Design the roof of a racing quadcopter's electronics bay. Work in its own plane, from a centre mark on the underside, y rearward.

It lies on two side frames, 4.5 mm thick with inner faces at x = ±14, and is held by M2.5 screws at x = ±16.25, y = -43.5, -21.5 and 22. The camera pivots 14.6 mm below the underside at y = -31.1. Its 14.5 mm lens ends 21 mm from the pivot and tilts up to 36 degrees above the roof's plane.

Underneath hangs a 20 mm wide video transmitter centred at y = 6.5, which a 2.6 mm cable tie must hold at y = 4.5. An SMA socket, 6.35 mm with a flat at 5.85, comes up at y = 26, and so does a 1.1 mm receiver aerial nearby. The battery connector passes behind, so end before y = 32.5.

If the craft lands upside down, expect 300 N spread over it. Keep it light; 1,000 a year.

Low weight and a hard landing on its back point to carbon laminate. The piece is flat, so it is routed from 1.5 mm sheet. With 300 N spread between the screw lines, 32.5 mm apart, the weakest section, through the slots 7.6 mm off the middle, sees about 950 N mm over 14 mm³, or 68 MPa, far below the laminate's strength.

It is 81 mm long and 37.4 mm wide, enough to cover both side frames except at the trimmed corners and a shallow recess in each edge, and ends at y = 31.5, ahead of the battery connector. At full tilt the lens rises through the roof's plane, so the nose has an open notch that starts at y = -34.3 and widens forward.

Two long slots, one each side of the transmitter's middle, let the cable tie round it. The antenna hole is 6.5 mm with a flat at 6 mm, which stops the socket turning as its nut is tightened. Carbon screens radio, so a 2.5 mm hole beside it takes the receiver's aerial outside. A matching hole lies on the other side, and two short slots ahead take out some weight.

CAD program (build123d, mm):

```python
"""Top plate."""

from build123d import *

m25_clear = 2.7
bracket_in, bracket_t = 14, 4.5
bracket_bolt = (bracket_in + bracket_t / 2, 29)
top_t, top_half = 1.5, 18.7
top_screws = (-43.5, -21.5, 22)
top_side = [(6.3, -34.3, 3.5), (11.2, -49.5, 2), (15.5, -49.5, 3), (top_half, -46, 3), (top_half, -16.3, 1.5), (17.2, -14.5, 1.5), (17.2, 3, 1.5),
            (top_half, 5.5, 1.5), (top_half, 23.5, 3), (9.5, 31.5, 4)]
top_slot_short = [(6.3, -30, 1.1), (11.2, -31.7, 1.1), (9.8, -20.3, 1.1), (6.3, -20.3, 1.1)]
top_slot_long = [(7.5, -8.3, 1.5), (12.7, -8.3, 1.5), (12.7, 14, 1.5), (7.5, 14, 1.5)]
sma_y, sma_hole_d, sma_hole_flat, aerial_x, aerial_hole_d = 26, 6.5, 6, 7, 2.5  # SMA bulkhead, 1/4-36, in its D-shaped hole


def mirrored(side):
    """The whole outline, from its corners on the +x side."""
    return [*side, *[(-x, y, r) for x, y, r in reversed(side)]]


def pair(at, pitch):
    return [(at[0] + side * pitch / 2, at[1]) for side in (-1, 1)]


def outline(corners, plane=Plane.XY):
    """A sketch through corners (x, y) or (x, y, radius)."""
    with BuildSketch(plane) as sketch:
        Polygon(*[c[:2] for c in corners], align=None)
        for x, y, r in (c for c in corners if len(c) > 2 and c[2]):
            fillet(sketch.vertices().sort_by_distance((x, y, 0))[0], r)
    return sketch.sketch


def flatted(d, across):
    """A circle with a flat on its -y side."""
    with BuildSketch() as sketch:
        Circle(d / 2)
        with Locations((0, d / 2 - across)):
            Rectangle(d, d, align=(Align.CENTER, Align.MAX), mode=Mode.SUBTRACT)
    return sketch.sketch


with BuildPart() as plate:
    extrude(outline(mirrored(top_side)), top_t)
    for slot in (top_slot_short, top_slot_long):
        for side in (1, -1):
            extrude(outline([(side * x, y, r) for x, y, r in slot]), top_t, mode=Mode.SUBTRACT)
    with BuildSketch():
        with Locations(*[(side * bracket_bolt[0], y) for side in (1, -1) for y in top_screws]):
            Circle(m25_clear / 2)
        with Locations(*pair((0, sma_y), 2 * aerial_x)):
            Circle(aerial_hole_d / 2)
    extrude(amount=top_t, mode=Mode.SUBTRACT)
    with BuildSketch(Plane.XY.shift_origin((0, sma_y, 0))) as hole:
        add(flatted(sma_hole_d, sma_hole_flat))
        fillet(hole.edges().filter_by(GeomType.LINE).vertices(), 1.1)
    extrude(amount=top_t, mode=Mode.SUBTRACT)

result = plate.part
```
